Keeps a short riser square on a frame rail, under a robot's wheel module.

- Riser and rail are both 25 mm square profile with a slot along the middle of each face, for M5 slot nuts.
- The riser stands upright on the rail and is 37.5 mm high; a plate lies on top of it. One long screw already clamps plate, riser and rail together.
- The bracket sits in the corner between the riser's side and the rail's top. Datum: that corner. Each fixing lies in the middle of a slot, 12.5 mm from the corner on the riser and within 20 mm on the rail.
- M5 button heads are 9.5 mm across.
- Load: the wheel's peak push of 98 N, shared by four risers, is 25 N at the riser's top, in either direction.
- It should not stick out past the 25 mm profiles.
- Twelve a year, used indoors.

The long screw carries the weight, so this piece only stops the riser from tipping. A slice of 25 × 25 × 3 mm angle in 6063-T6 does that with two cuts and two holes.

It is 22 mm long, so it stays inside the 25 mm profiles. Each leg has one 5.5 mm hole, 12.5 mm from the corner. The other leg's inner face is 9.5 mm from the hole's centre, and the screw head needs 4.75 mm, so a key and the head both fit.

Tipping gives 25 N × 37.5 mm = 0.94 N m, or 75 N at the screw. At the root of the leg, 9.5 mm away, that bends a section of 22 × 3 mm (33 mm³) with 22 MPa, which is low for this alloy.

Both legs are alike, so the bracket cannot be fitted the wrong way round.

The part in build123d (millimetres):

```python
"""Corner bracket."""

from build123d import *

X = Vector(1, 0, 0)
Y = Vector(0, 1, 0)
SHEET = 3
CLEAR = {3: 3.4, 4: 4.5, 5: 5.5, 6: 6.6}
RAIL = 25
BRACKET_L = 22


def outline(points, radius=0, plane=Plane.XY):
    with BuildSketch() as sketch:
        with BuildLine():
            Polyline(*points, close=True)
        make_face()
        if radius:
            fillet(sketch.vertices(), radius)
    return plane * sketch.sketch


def hole(at, along, d, depth, **more):
    return {"at": tuple(at), "along": tuple(along), "d": d, "depth": depth, **more}


def drill(holes):
    tools = []
    for h in holes:
        at = Plane(origin=h["at"], z_dir=h["along"])
        tool = Solid.make_cylinder(h.get("ream", h["d"]) / 2, h["depth"], at)
        if "tap" in h:
            tool += Solid.make_cylinder(h["tap"] / 2, h["tap_depth"], at)
        if "countersink" in h:
            tool += Solid.make_cone(h["countersink"] / 2, 0, h["countersink"] / 2, at)
        tools.append(tool)
    add(tools, mode=Mode.SUBTRACT)


def leg_holes(rows):
    return [h for z in rows for h in (hole((RAIL / 2, 0, z), Y, CLEAR[5], SHEET), hole((0, RAIL / 2, z), X, CLEAR[5], SHEET))]


CORNER_BRACKET_HOLES = leg_holes([0])
leg = RAIL
length = BRACKET_L
holes = CORNER_BRACKET_HOLES

with BuildPart() as bar:
    extrude(outline([(0, 0), (leg, 0), (leg, SHEET), (SHEET, SHEET), (SHEET, leg), (0, leg)]), length / 2, both=True)
    drill(holes)

result = bar.part
```
